This piece joins the three legs of a floor tripod under a brass telescope. Take the vertical centre line and the height of the hinge axes as datum.

- Legs: three, at 120 degrees. Each hinge axis is horizontal and tangential, 44 mm from the centre line. Each leg has two eyes with inner faces 22 mm either side of the leg's middle. A spring washer fills 0.9 mm between eye and hub.
- Hinge screws: M6, 10 mm of thread, with an 8 mm shoulder that must seat square.
- Above: a socket with a 34 mm face, 13 mm over the datum. Below: a 19 mm post, 3 mm under it. A 16 mm stud passes between them and clamps the hub.
- Legs swing from upright to 22 degrees; their shoulders pass 12 mm from the hinge axis.

Each leg may bring 150 N. Indoor use, on show. We need 500 a year, and there is no money for permanent moulds.

Three arms have to reach the hinge lines, and each needs two flat, parallel cheeks. Cut from a solid disc about 112 mm across, more than half the brass would become chips, so I sand-cast it in brass CC754S and mill only the cheeks.

The cheeks are 42.2 mm apart: 44 mm between the eyes less two washer gaps of 0.9 mm. Each gets an M6 hole, tapped 12 mm deep for the 10 mm thread. The two drillings of an arm stop about 7 mm short of each other.

The body is 16 mm thick, as the socket and post demand. Each arm drops 5 mm on its way out, so that it ends centred on the hinge axis with a radius of 8 mm, clear of the leg's shoulder at 12 mm. Bending is slight: 150 N × 27 mm over a 42 × 16 mm section is about 2 MPa. Radii of 8 mm between the arms suit the sand mould. The central hole is 16.5 mm, for an easy fit on the stud.

The model, in FreeCAD:

```python
"""Hub."""

from math import radians, tan

import FreeCAD as App
import Part
from FreeCAD import Vector

SCREW_M = 6
HINGE_R = 44
RAIL_PITCH = 52
FERRULE_EYE = 8
HINGE_TAPPED = 12
HINGE_DRILLED = 16
WAVE_GAP = 0.9
HUB_T, HUB_TOP, HUB_FLAT, HUB_FILLET = 16, 13, 22, 8
HUB_BOTTOM, HUB_ARM_W = HUB_TOP - HUB_T, RAIL_PITCH - FERRULE_EYE - 2 * WAVE_GAP
HUB_HOLE = 16.5


def three(body):
    """The body and its copies at 120 and 240 degrees about the hub's axis."""
    turned = [body.rotated(Vector(0, 0, 0), Vector(0, 0, 1), a) for a in (120, 240)]
    return body.multiFuse(turned).removeSplitter()


def hub_plan():
    arm = Part.makeBox(HINGE_R + HUB_T / 2, HUB_ARM_W, 2 * HUB_T, Vector(0, -HUB_ARM_W / 2, -HUB_T))
    plan = three(arm).Solids[0]
    inner = [
        e for e in plan.Edges
        if abs(e.tangentAt(e.FirstParameter).z) > 0.9 and e.CenterOfMass.Length < 30
    ]
    return plan.makeFillet(HUB_FILLET, inner)


def hub_arms():
    """Top, underside and ends stay as cast; the mould parts at the hinges' height."""
    y = -(HUB_ARM_W / 2 + 3)
    outline = Part.makePolygon([
        Vector(HINGE_R, y, HUB_T / 2),
        Vector(HUB_FLAT, y, HUB_TOP),
        Vector(0, y, HUB_TOP),
        Vector(0, y, HUB_BOTTOM),
        Vector(HUB_FLAT, y, HUB_BOTTOM),
        Vector(HINGE_R, y, -HUB_T / 2),
    ])
    end = Part.Arc(
        Vector(HINGE_R, y, -HUB_T / 2),
        Vector(HINGE_R + HUB_T / 2, y, 0),
        Vector(HINGE_R, y, HUB_T / 2),
    ).toShape()
    arm = Part.Face(Part.Wire(outline.Edges + [end])).extrude(Vector(0, -2 * y, 0))
    return three(arm)


def hinge_hole():
    """A tapped hole into the arm's side, drilled deeper with the drill's point."""
    side = HUB_ARM_W / 2
    tap_r, drill_r = SCREW_M / 2, (SCREW_M - 1) / 2
    inward = Vector(0, -1, 0)
    tapped = Part.makeCylinder(tap_r, HINGE_TAPPED, Vector(HINGE_R, side, 0), inward)
    drilled = Part.makeCylinder(drill_r, HINGE_DRILLED, Vector(HINGE_R, side, 0), inward)
    point = Part.makeCone(
        drill_r, 0, drill_r / tan(radians(59)), Vector(HINGE_R, side - HINGE_DRILLED, 0), inward
    )
    return tapped.multiFuse([drilled, point]).removeSplitter()


hub = hub_arms().common(hub_plan())
hub = hub.cut(Part.makeCylinder(HUB_HOLE / 2, 2 * HUB_T, Vector(0, 0, -HUB_T)))

drill = hinge_hole()
for tool in (drill, drill.mirror(Vector(0, 0, 0), Vector(0, 1, 0))):
    for a in (0, 120, 240):
        hub = hub.cut(tool.rotated(Vector(0, 0, 0), Vector(0, 0, 1), a))

result = hub.removeSplitter()
Part.show(result)
```
